- We need an end frame for a long sheet-metal cover over a guide rail. It guards the cover's raw end against boots and dropped tools.
- Zero is the top face of the beam below, at the beam's middle. The beam is 200 wide.
- The cover is 2 mm sheet. Its inner side stands 65 from the middle, its outer side 85 on the other side, and its top is at 116.
- The outer side of the cover stops 44 above the beam; the inner side comes down to 1.
- The frame is welded to the beam before the cover goes on.
- Chips leave at this end: keep at least 80 × 75 open, right down to the beam.
- A moving plate passes over at height 155; nothing else that moves comes this far. Loads are knocks only.
- 60 a year, for a dusty woodworking hall.

A flat plate does this, so it is laser cut from 8 mm S235 and needs no folding. That is four times the cover's thickness, so a boot meets the frame and not the sheet's edge.

The shape is an upside-down U, 160 wide and 121 high, centred 5 mm toward the cover's outer side. Its outer edge is then flush with the cover, its inner edge stands 10 mm proud, and its top stands 5 mm above the sheet. All three raw edges lie behind metal.

The legs are 35 wide and stand on the beam, which leaves an opening 90 wide and 85 high with no sill to hold chips back. Each leg is welded along its face away from the cover; a bead behind the inner leg would meet the cover's inner side, which ends 1 above the beam. The upper corners, inside and out, are rounded 4 mm.

The model, in CadQuery:

```python
"""Cover frame, drawn lying flat: y is the height above the beam, and x = 0 is the frame's own middle, 5 mm from the beam's middle toward the cover's outer side."""

import cadquery as cq

COVER_HEIGHT = 116

opening = (
    cq.Workplane("XY")
    .box(2 * 45, 85, 8, centered=(True, False, False))
    .edges("|Z and >Y")
    .fillet(4)
)

frame = (
    cq.Workplane("XY")
    .box(2 * 80, COVER_HEIGHT + 5, 8, centered=(True, False, False))
    .edges("|Z and >Y")
    .fillet(4)
    .cut(opening)
)

result = frame
```
